This is the straight top rail on one side of a roof basket's middle section; two go into each basket, so 40,000 a year. Measure from the front joint, x = 0, going aft.

At the front, a plug's 22 mm collar fills x = 0.5 to 3.5 and is welded to this rail all round; behind it a 20.3 mm stub runs 12 mm into the rail. At the back, the next section's collar begins at x = 444.5 and its 19.7 mm neck reaches 39.5 mm forward into the rail. That neck is locked by a 4.8 mm screw from above at x = 426, which may sit 0.8 mm off.

Five 12 mm posts are welded underneath, from x = 34 at 85 mm pitch. Expect 10 N m of bending, rain, salt, and a dip and powder coat after welding.

Both ends are set by plugs, so the rail is a plain length of 22 x 0.8 mm S235 tube. The 20.4 mm bore holds the welded stub closely, with 0.1 mm of play, and gives the sliding neck 0.7 mm, part of which the powder takes up. At 10 N m the stress is about 37 MPa, so the thin wall is ample.

It runs from x = 3.5, against the collar, to x = 444, which leaves a 0.5 mm seam before the next collar. Apart from its holes, sawing to 440.5 mm is all the shaping it needs.

The screw only passes through this tube, so its hole is 6.5 mm and lets the screw float 0.85 mm each way. Two 4 mm holes in the underside, at x = 90 and 354, drain both ends and miss the posts.

The model, in OpenSCAD:

```openscad
// Upper middle rail.

$fn = 96;

UPPER_D = 22;
WALL = 0.8;
SCREW_X = 222;
SCREW_EDGE = 18;
FRONT_JOINT = SCREW_EDGE - SCREW_X;
REAR_JOINT = SCREW_EDGE + SCREW_X;
MIDDLE_L = REAR_JOINT - FRONT_JOINT;
SCREW_HOLE = 6.5;
COLLAR_L = 3;
SEAM = 0.5;
RAIL_START = SEAM + COLLAR_L;
DRAIN_D = 4;
DRAIN_EDGE = 90;
MIDDLE_DRAINS = [for (x = [DRAIN_EDGE, MIDDLE_L - DRAIN_EDGE]) [x, 0]];
MIDDLE_HOLES = [[MIDDLE_L - SCREW_EDGE, 0]];

module piece() {
    translate([RAIL_START, 0, 0])
        rotate([0, 90, 0])
            linear_extrude(MIDDLE_L - RAIL_START)
                difference() {
                    circle(d = UPPER_D);
                    circle(r = UPPER_D / 2 - WALL);
                }
}

module drains() {
    for (p = MIDDLE_DRAINS)
        translate([p[0], p[1], -UPPER_D])
            cylinder(h = UPPER_D, d = DRAIN_D);
}

module screw_holes() {
    for (p = MIDDLE_HOLES)
        translate(p)
            cylinder(h = UPPER_D, d = SCREW_HOLE);
}

difference() {
    piece();
    drains();
    screw_holes();
}
```
